- Closes the back of a toy robot's fixed head and carries its loudspeaker. 200,000 a year.
- Datum: head centre; x across, y rearward, z up; mm.
- Front shell meets it at y = 0: a barrel about x, radius 37.4 at x = 0, 36.6 at ±20, 33 at ±35, 22 at ±46.8, 0.5 more on top within x = ±28, with a neck 47 x 30 below.
- The front shell's 4.6 mm screw bosses end at (±15, -19.5, 21.8) and (±28, -18, -19). Screws 2.3 x 8, heads 4.4, driven from behind.
- Loudspeaker: 28 across, rim 2 wide, facing rearward at y = 31 on the y axis.
- Ear lenses on the x axis: 41.6 across, flange 44.6, at |x| = 41.7 to 42.9.
- Crown lens on top, 40 x 40. Its flange, 1.6 wider all round and 1.2 thick, lies under the shells; its front and back edges need a rest at z = 27, x = ±6.
- Torso's neck core: 24 x 18, its 29 x 23 flange starting at z = -38.95; torso top at -40.7.
- Children lift the 320 g toy by its head and drop it off tables.

The shell has to trap three lenses and the neck flange as it closes, so it is a half barrel that draws straight along y. Injection-moulded ABS, 1.6 mm thick, suits the volume and the falls.

The front bosses end 18 to 19.5 mm in front of the seam. Four tubes, 7.4 mm outside, therefore run from the back wall past the seam and take the boss ends in sockets 1.2 mm deep, which also line up the halves. The screw heads bear on 1.6 mm floors deep in the tubes.

Each ear flange sits between two ribs, whose draft widens the groove toward the seam so the lens drops in. The half opening under the neck has edges leaning 4°, where the mould's halves shut on each other.

A ring with a raised lip centres the loudspeaker for gluing. Behind it are 19 holes of 2.6 mm, about 100 mm² for the sound.

The part in FreeCAD (millimetres):

```python
"""Head rear."""

import math
import FreeCAD as App
import Part
from FreeCAD import Vector

WALL = 1.6
DRAFT = 1  # degrees, on walls
RIB_DRAFT = 0.6  # degrees, on ribs and bosses
SHUT_DRAFT = 4  # degrees, on the edges of openings, where the mould's halves shut on each other
FILLET, RIB_FILLET = WALL / 2, WALL / 4  # in the inside corners of walls and bosses, and at the roots of ribs
PLAY = 0.2  # round a lens, and across a screw boss, the neck's core and the loudspeaker
CLEAR_D = 2.6
BOSS_D = 4.6
WELL_D, WELL_OUTSIDE_D = 5, 7.4
WELL_FLOOR, SOCKET = 1.6, 1.2  # under the screw's head; how deep the boss enters the well's end
FLANGE_T = 1.2
HEAD_Z = 160
BAND = ((0, 37.4), (10, 37.2), (20, 36.6), (29, 35.1), (35, 33), (39.8, 30.4))
CHEEK = ((0, 36.4), (10, 36.2), (20, 35.4), (29, 33.4), (37, 29.8), (42, 26.3), (46.8, 22))
CHEEK_STEP_AXIS, CHEEK_STEP_TIP = (7, 2), 70.5  # (y, z) and apex of the 45 degree cone that bevels the band down to the cheeks
BROW = [(19, 20.5), (25.5, 28), (28, 33), (28.5, 40)]
BROW_RISE, BROW_SHIFT = 0.5, 0.5  # all round, and so much more to the front
NECK_W, NECK_D = 47, 30
CROWN_W, CROWN_L, CROWN_R = 40, 40, 3
CROWN_LEDGE_X, CROWN_LEDGE_Z = 6, 27
EAR_D = 41.6
EAR_FLANGE_X = 41.7
HEAD_SCREWS = [(15, -19.5, 21.8), (28, -18, -19)]
SPEAKER_Y, GRILLE_D, GRILLE_PITCH = 31, 2.6, 4.6
TORSO_TOP = 119.3
SPIGOT_W = 24
SPIGOT_D = 18
SPEAKER_D = 28
SPEAKER_RIM = 2

ORIGIN, X, Y, Z = Vector(0, 0, 0), Vector(1, 0, 0), Vector(0, 1, 0), Vector(0, 0, 1)


def tan(degrees):
    return math.tan(math.radians(degrees))


def both_sides(points):
    """The points and their mirror images across x = 0."""
    return [(side * p[0], *p[1:]) for p in points for side in (1, -1)]


def symmetric(half):
    """A whole outline from its +x half."""
    return [*half, *[(-x, z) for x, z in reversed(half)]]


def polygon(points):
    return Part.makePolygon([*points, points[0]])


def outward(a, b):
    """The normal of the side from a to b of an anticlockwise outline."""
    return Vector(b.y - a.y, a.x - b.x, 0).normalize()


def corners(points):
    """Each corner of an anticlockwise outline, with the normals of the two sides that meet there."""
    return [(p, outward(points[k - 1], p), outward(p, points[(k + 1) % len(points)])) for k, p in enumerate(points)]


def along_y(x0, x1, z0, z1, start, stop, draft):
    """A block that has its true size at y = start; draft narrows it on the way to y = stop."""
    by = abs(stop - start) * tan(draft)
    if start < stop:
        return Part.makeWedge(x0, start, z0, z0 + by, x0 + by, x1, stop, z1, z1 - by, x1 - by)
    return Part.makeWedge(x0 + by, stop, z0 + by, z0, x0, x1 - by, start, z1 - by, z1, x1)


def turned(points):
    """A solid of revolution about z from its profile (radius, z)."""
    return Part.Face(polygon([Vector(r, 0, z) for r, z in points])).revolve(ORIGIN, Z, 360)


def to_back(shape, x, y, z):
    return shape.transformed(App.Placement(Vector(x, y, z), App.Rotation(X, -90)).toMatrix())


def well(length):
    """The tube that sinks a screw's head down to its boss, and whose end is the boss's socket."""
    height = length + SOCKET
    return Part.makeCone(WELL_OUTSIDE_D / 2, WELL_OUTSIDE_D / 2 + height * tan(RIB_DRAFT), height, Vector(0, 0, -SOCKET))


def well_bore(length):
    socket = (BOSS_D + PLAY) / 2
    return turned([(0, -SOCKET - 0.1), (socket + 0.35, -SOCKET - 0.1), (socket, -SOCKET + 0.3), (socket, 0), (CLEAR_D / 2, 0), (CLEAR_D / 2, WELL_FLOOR),
                   (WELL_D / 2, WELL_FLOOR), (WELL_D / 2 + length * tan(RIB_DRAFT), length + 1), (0, length + 1)])


def sunk(profile, by):
    """A profile (along, radius) moved inward square to itself."""
    moved = []
    for k, (a, r) in enumerate(profile):
        (a0, r0), (a1, r1) = profile[max(k - 1, 0)], profile[min(k + 1, len(profile) - 1)]
        slope = math.atan2(r1 - r0, a1 - a0) if a else 0
        moved.append((a + by * math.sin(slope), r - by * math.cos(slope)))
    return moved


def fitted(features, wall_middle, side):
    """Bosses and ribs, cut off in the middle of the wall of a half shell that lies in the block side."""
    outside = side.cut(wall_middle)
    return [max(feature.cut(outside).Solids, key=lambda solid: solid.Volume) for feature in features]


def middle(edge):
    return edge.valueAt((edge.FirstParameter + edge.LastParameter) / 2)


def new_edges(shape, old):
    """The edges of the shape that do not lie on edges of the old shapes."""
    before = Part.Compound([edge for other in old for edge in other.Edges])
    return [edge for edge in shape.Edges if before.distToShape(Part.Vertex(middle(edge)))[0] > 1e-3]


def inside_corners(solid, edges):
    """Those edges of the solid in which two faces meet in a sharp inside corner."""
    chosen = []
    for edge in edges:
        at = middle(edge)
        normals = [face.normalAt(*face.Surface.parameter(at)) for face in solid.ancestorsOfType(edge, Part.Face)]
        if len(normals) != 2 or normals[0].cross(normals[1]).Length < 0.2:
            continue
        # beside an inside corner there is material on both sides
        if solid.isInside(at + (normals[0] - normals[1]) * 0.01, 1e-6, False):
            chosen.append(edge)
    return chosen


FRONT = Part.makeBox(180, 90, 240, Vector(-90, -90, -90))
BACK = Part.makeBox(180, 90, 240, Vector(-90, 0, -90))


def barrel(profile, inset=0):
    """A body of revolution about x, with its seam at the back."""
    half = sunk(profile, inset)
    points, (end, radius) = [(-x, r) for x, r in half[:0:-1]] + half, half[-1]
    points = [Vector(x, r, 0) for x, r in points]
    spline = Part.BSplineCurve()
    spline.interpolate(points)
    ends = Part.makePolygon([points[-1], Vector(end + 3, radius - 8, 0), Vector(end + 3, 0, 0),
                             Vector(-end - 3, 0, 0), Vector(-end - 3, radius - 8, 0), points[0]])
    return Part.Face(Part.Wire([spline.toShape(), *ends.Edges])).revolve(ORIGIN, X, 360)


NECK_FLOOR = TORSO_TOP + 0.05 - HEAD_Z


def neck(inset):
    x, r, z = (NECK_W - NECK_D) / 2, NECK_D / 2 - inset, NECK_FLOOR - 2
    slot = Part.Wire([
        Part.makeLine(Vector(-x, -r, z), Vector(x, -r, z)),
        Part.Arc(Vector(x, -r, z), Vector(x + r, 0, z), Vector(x, r, z)).toShape(),
        Part.makeLine(Vector(x, r, z), Vector(-x, r, z)),
        Part.Arc(Vector(-x, r, z), Vector(-x - r, 0, z), Vector(-x, -r, z)).toShape(),
    ])
    tube = Part.Face(slot).extrude(Vector(0, 0, -15 - z))
    below = Part.makeBox(100, 100, 10, Vector(-50, -50, -10))
    floor = App.Placement(Vector(0, 0, NECK_FLOOR + inset), App.Rotation(X, -DRAFT))
    return tube.cut(below.transformed(floor.toMatrix()))


def head_skin(inset=0):
    """The face side of the head; the back is its mirror image."""
    tip = CHEEK_STEP_TIP - inset * math.sqrt(2)
    y, z = CHEEK_STEP_AXIS
    profile = [(-50, 0), (50, 0), (50, tip - 50), (0, tip), (-50, tip - 50)]
    bevel = Part.Face(polygon([Vector(x, y + r, z) for x, r in profile])).revolve(Vector(0, y, z), X, 360)
    skin = barrel(BAND, inset).common(bevel)
    skin = skin.fuse(barrel(CHEEK, inset)).fuse(neck(inset))
    skin = skin.common(FRONT.translated(Vector(0, 1 if inset else 0, 0)))
    return skin.removeSplitter().Solids[0]


def ear_seats():
    """Each is bevelled where it passes the fillet in front of the lens's flange."""
    r, jaw = EAR_D / 2 + PLAY, EAR_FLANGE_X + FLANGE_T
    profile = [(0, 35), (r, 35), (r, jaw - 0.5), (r + FILLET, jaw - 0.5), (r + FILLET, jaw - 0.2), (r, jaw + FILLET - 0.2), (r, 52), (0, 52)]
    seat = Part.Face(polygon([Vector(x, radius, 0) for radius, x in profile])).revolve(ORIGIN, X, 360)
    return [seat, seat.mirror(ORIGIN, X)]


def crown_notch():
    """Widest on the seam, so that the notch in each shell has draft."""
    x, y, z = CROWN_W / 2, CROWN_L / 2, CROWN_LEDGE_Z + 1
    points = [Vector(x - 0.3, -y, z), Vector(x + 0.2, 0, z), Vector(x - 0.3, y, z),
              Vector(0.3 - x, y, z), Vector(-x - 0.2, 0, z), Vector(0.3 - x, -y, z)]
    arcs = []
    for corner, a, b in corners(points):
        radius = CROWN_R if abs(corner.y) > 1 else 0
        centre = corner - (a + b) * (radius / (1 + a.dot(b)))
        arcs.append([centre + way * (radius + PLAY) for way in (a, (a + b).normalize(), b)])
    edges = []
    for k, arc in enumerate(arcs):
        edges.append(Part.Arc(*arc).toShape())
        edges.append(Part.makeLine(arc[2], arcs[(k + 1) % len(arcs)][0]))
    return Part.Face(Part.Wire(edges)).extrude(Vector(0, 0, 45 - z))


def neck_hole():
    half = (SPIGOT_W + PLAY) / 2
    return along_y(-half, half, NECK_FLOOR - 1, NECK_FLOOR + 3, 0, -(SPIGOT_D + PLAY) / 2, SHUT_DRAFT)


def brow():
    length = 45
    by = length * tan(RIB_DRAFT)
    start, stop = [], []
    for p, a, b in corners([Vector(x, z, 0) for x, z in symmetric(BROW)]):
        q = p - (a + b) * (by / (1 + a.dot(b)))
        start.append(Vector(p.x, 0, p.y))
        stop.append(Vector(q.x, -length, q.y))
    skin = barrel(BAND, -BROW_RISE).translated(Vector(0, -BROW_SHIFT, 0))
    return skin.common(Part.makeLoft([polygon(start), polygon(stop)], True, True))


def head_shell(wall_middle):
    """What the two head shells have in common, as the front one has it."""
    jaws = [along_y(x0, x1, -32, 32, -30, 0, RIB_DRAFT)
            for x0, x1 in ((EAR_FLANGE_X - 1.8, EAR_FLANGE_X + 0.02), (EAR_FLANGE_X + FLANGE_T - 0.02, 52))]  # hold an ear's flange
    ledges = [along_y(x - 0.85, x + 0.85, CROWN_LEDGE_Z - 4, CROWN_LEDGE_Z + 0.05, -31, -CROWN_L / 2 + 1.5, RIB_DRAFT)
              for x in (CROWN_LEDGE_X, -CROWN_LEDGE_X)]

    shell = head_skin().fuse(brow()).removeSplitter()
    shell = shell.cut(head_skin(WALL)).removeSplitter().Solids[0]
    around_neck = [edge for edge in shell.Edges
                   if max(abs(end.X) for end in edge.Vertexes) < NECK_W / 2 + 0.1 and edge.CenterOfMass.z < 0]
    shell = shell.makeFillet(FILLET, inside_corners(shell, around_neck))

    ribs = fitted([*jaws, *[jaw.mirror(ORIGIN, X) for jaw in jaws], *ledges], wall_middle, FRONT)
    before = [shell, *ribs]
    shell = shell.fuse(ribs).removeSplitter().Solids[0]
    shell = shell.makeFillet(RIB_FILLET, inside_corners(shell, new_edges(shell, before)))

    hole = neck_hole()
    before = [shell, hole]
    shell = shell.cut(hole).Solids[0]
    shell = shell.makeChamfer(RIB_FILLET, [edge for edge in new_edges(shell, before) if edge.Length > 2 * WALL])  # clears the fillets of the neck's core
    return shell.cut([*ear_seats(), crown_notch()]).Solids[0]


wall_middle = head_skin(WALL / 2)
joints = both_sides(HEAD_SCREWS)
rim, cone = (SPEAKER_D + PLAY) / 2, SPEAKER_D / 2 - SPEAKER_RIM
seat = to_back(turned([(cone - 0.1, 9), (cone + 0.1, 0), (rim, 0), (rim + 0.25, -1.6), (rim + 1.3, -1.6), (rim + 1.5, 9)]), 0, SPEAKER_Y, 0)
grille = [(GRILLE_PITCH * (i + j / 2), GRILLE_PITCH * j * math.sqrt(3) / 2) for i in range(-2, 3) for j in range(-2, 3) if abs(i + j) <= 2]

shell = head_shell(wall_middle).mirror(ORIGIN, Y)
bosses = fitted([seat, *[to_back(well(55), *at) for at in joints]], wall_middle.mirror(ORIGIN, Y), BACK)
before = [shell, *bosses]
shell = shell.fuse(bosses).removeSplitter().Solids[0]
shell = shell.makeFillet(FILLET, inside_corners(shell, new_edges(shell, before)))

bores = [to_back(well_bore(60), *at) for at in joints]
holes = [Part.makeCylinder(GRILLE_D / 2, 45 - SPEAKER_Y, Vector(x, SPEAKER_Y, z), Y) for x, z in grille]

result = shell.cut([*bores, *holes])
Part.show(result)
```
